The footplate of a walking exoskeleton has to lie flat although the leg leans. Two upright lugs, one before and one behind the ankle housing, carry the plate on hinge pins and fix its tilt. The same lug should serve all four places, 240 a year.

From the hinge pin's axis, with the plate level:
- Pin: 6 mm, standing 7 mm out of the housing's end face.
- Footplate: top face 10.8 mm below. Two countersunk M5 × 16 screws come up through its 5 mm thickness, 8.5 mm to each side of the pin.
- The housing has three M5 threads, 58.5 mm from the pin along the leg: 11 mm outboard, on the leg's line, and 11 mm inboard. They serve legs whose top leans outward by 2.5°, 5° and 7.5°. One M5 × 14 screw at a time locks the tilt.
- Load on each lug: 750 N up or down, and 27 N m about the pin.

The lug is a flat profile with threads in its lower edge, so it is milled from 7075 plate, which takes small threads well.

Its thickness comes from those threads: 8 mm leaves 1.5 mm of metal on each side of an M5. They are 12.5 mm deep, for the 11 mm of screw that comes through the plate. The same 8 mm leaves 6 mm of the M5 × 14 screw in the housing, and covers the pin's 7 mm.

At the top, each hole is its housing thread turned by its own lean. The three 5.2 mm holes land 13.5 mm outboard, 5.1 mm outboard and 3.3 mm inboard, 58 to 59.4 mm up. Only the hole for the chosen lean lines up when the sole is flat, so a wrong setting shows at once. On that arm 27 N m asks 460 N of the screw. The foot is 26 mm wide and the top follows the holes outboard. The middle has a slot 14 mm wide.

CAD program (build123d, mm):

```python
"""Sole lug."""

import math
from functools import cache
from build123d import *

ANKLE_HEIGHT = 100
ADDUCTION = 7.5
LEG_LEANS = (2.5, 5, ADDUCTION)  # hip and sole are pinned at the same one of these; narrow hips and long legs take the smaller
PITCH = {3: 0.5, 4: 0.7, 5: 0.8, 6: 1, 8: 1.25, 12: 1.75}
SLIDER_T = 17
BRACKET_END = 73
CAP_T = 10
TILT_X = 19.5
TILT_PITCH = 11
SOLE_LUG_HALF = 13
SOLE_LUG_T = 8
SOLE_LUG_SCREW = 8.5
SOLE_T = 5
TREAD_T = 8


def polar(r, angle, centre=(0, 0)):
    return centre[0] + r * math.cos(math.radians(angle)), centre[1] + r * math.sin(math.radians(angle))


def turned_by(point, angle):
    return (*polar(point[1], angle + 90, polar(point[0], angle)), *point[2:])


def up(points, z):
    """Places on a face that looks along +z."""
    return [Pos(x, y, z) for x, y in points]


def facing(way, points):
    return [Plane(point, z_dir=way).location for point in points]


AXIS = [(0, 0)]


def slot(a, b, width):
    with BuildSketch() as sketch:
        SlotCenterPoint(((a[0] + b[0]) / 2, (a[1] + b[1]) / 2), b, width)
    return sketch.sketch


def line_through(corners, closed=False):
    """Lines and arcs, in order, through corners (x, y) or (x, y, radius)."""
    points, spans, edges = [Vector(*c[:2]) for c in corners], [], []
    for k, (corner, here) in enumerate(zip(corners, points)):
        if len(corner) < 3 or not corner[2]:
            spans.append([here])
            continue
        back, ahead = (points[k - 1] - here).normalized(), (points[(k + 1) % len(points)] - here).normalized()
        half = math.acos(back.dot(ahead)) / 2
        reach = corner[2] / math.tan(half)
        spans.append([here + back * reach, here + (back + ahead).normalized() * (corner[2] / math.sin(half) - corner[2]), here + ahead * reach])
    for span, following in zip(spans, spans[1:] + [spans[0] if closed else None]):
        if len(span) == 3:
            edges.append(Edge.make_three_point_arc(*span))
        if following and (following[0] - span[-1]).length > 1e-6:
            edges.append(Edge.make_line(span[-1], following[0]))
    return edges


def flat_face(edges):
    face = Face(Wire(edges))
    return face if face.normal_at().Z > 0 else -face


def contour(corners):
    return flat_face(line_through(corners, closed=True))


def pad(sketch, z0, z1, plane=Plane.XY, mode=Mode.ADD):
    extrude(plane.offset(z0) * sketch, amount=z1 - z0, dir=plane.z_dir, mode=mode)


def pocket(sketch, z0, z1, plane=Plane.XY):
    pad(sketch, z0, z1, plane, Mode.SUBTRACT)


def sink(places, steps):
    """Holes down from each place, by steps of (diameter, depth)."""
    tool = Solid.revolve(Plane.XZ * contour([(0, 0), *((d / 2, -z) for d, z in steps), (0, -steps[-1][1])]), 360, Axis.Z)
    add([place * tool for place in places], mode=Mode.SUBTRACT)


def drill(places, d, depth):
    sink(places, [(d, 0), (d, depth)])


def blind_thread(places, d, depth):
    core = round(d - PITCH[d], 1)
    sink(places, [(d, 0), (d, depth), (core, depth), (core, depth + 2 * PITCH[d])])


HINGE_X = BRACKET_END + CAP_T / 2
TILT_OFFSETS = (TILT_PITCH, 0, -TILT_PITCH)  # one thread for each of the leg's leans
HINGE_UP = ANKLE_HEIGHT - TREAD_T - SOLE_T / 2 - turned_by((HINGE_X, SLIDER_T / 2), ADDUCTION)[0]
TILT_HOLES = [turned_by((offset, HINGE_X - TILT_X), -lean) for offset, lean in zip(TILT_OFFSETS, LEG_LEANS)]


@cache
def make_sole_lug():
    """Origin on the tilt hinge, x outward, y up. Each hole at its top meets its own thread in the bracket."""
    foot, top, half = SOLE_T / 2 - HINGE_UP, HINGE_X - TILT_X + 7, SOLE_LUG_T / 2
    with BuildPart() as lug:
        pad(contour([(-SOLE_LUG_HALF, foot), (SOLE_LUG_HALF, foot), (TILT_HOLES[0][0] + 7, top - 2, 6), (TILT_HOLES[-1][0] - 6, top, 6)]), -half, half)
        pocket(slot((1, 17), (3, 33), 14), -half, half)
        drill(up(AXIS, half), 6.02, SOLE_LUG_T)
        drill(up(TILT_HOLES, half), 5.2, SOLE_LUG_T)
        blind_thread(facing((0, -1, 0), [(x, foot, 0) for x in (-SOLE_LUG_SCREW, SOLE_LUG_SCREW)]), 5, 12.5)
    return lug.part


result = make_sole_lug()
```
